300 shafts a year link a rotary feedthrough to a sensor head hanging below it in a vacuum chamber. Distances are from the centre of the universal joint at the head, along the shaft.

- Joint: end face at 14 mm, 4 mm bore from there in to 6 mm, 1.5 mm cross pin at 10 mm.
- Feedthrough: a clamp coupling for a 4 mm shaft grips the last 6 mm, which end at 176 mm.
- Between them a corridor 7 mm in diameter is free; a water tube runs beside it.
- Torque 50 N mm, either way; twist under half a degree.
- The joint's depth on the shaft must set itself at assembly.
- Vacuum, 130 °C bake.

The length is fixed by the joint and the coupling: 176 - 6 = 170 mm. I make it from 5 mm bright 304 rod, which needs turning only at its ends and fits the 7 mm corridor.

Both ends are turned to 3.98 mm, a slip fit in 4 mm bores. The lower one is 8 mm long, so its shoulder meets the joint's end face and sets the depth. A 1.5 mm cross hole 4 mm from the end then lines up with the joint's pin. The upper one is 6 mm long for the clamp.

Twist over the 156 mm of full diameter is 50 x 156/(77,000 x 61) = 0.0017 rad, about 0.1 degree. At the pin hole the nominal shear stress is near 6 MPa. Both ends are chamfered to enter their bores.

The part in OpenSCAD (millimetres):

```openscad
// Drive shaft, upright. z = 0 is its lower end, 6 mm from the joint's centre.

$fn = 96;

EDGE = 0.3;  // edge break
SHAFT_D = 5;
PIN_D = 1.5;
PIN_AT = 4;
TIP_D = 4;
TIP_L = 6;
DRIVE_L = 170;
STUB_D = TIP_D - 0.02;  // slip fit in the joint and the coupling
STUB_L = 8;
eps = 0.1;

// the tip goes into the 4 mm clamp coupling of a rotary feedthrough
module shaft() {
    rotate_extrude()
        polygon([
            [0, 0],
            [STUB_D / 2 - EDGE, 0],
            [STUB_D / 2, EDGE],
            [STUB_D / 2, STUB_L],
            [SHAFT_D / 2, STUB_L],
            [SHAFT_D / 2, DRIVE_L - TIP_L],
            [STUB_D / 2, DRIVE_L - TIP_L],
            [STUB_D / 2, DRIVE_L - EDGE],
            [STUB_D / 2 - EDGE, DRIVE_L],
            [0, DRIVE_L]
        ]);
}

difference() {
    shaft();
    translate([0, 0, PIN_AT])
        rotate([90, 0, 0])
            cylinder(d = PIN_D, h = STUB_D + 2 * eps, center = true);
}
```
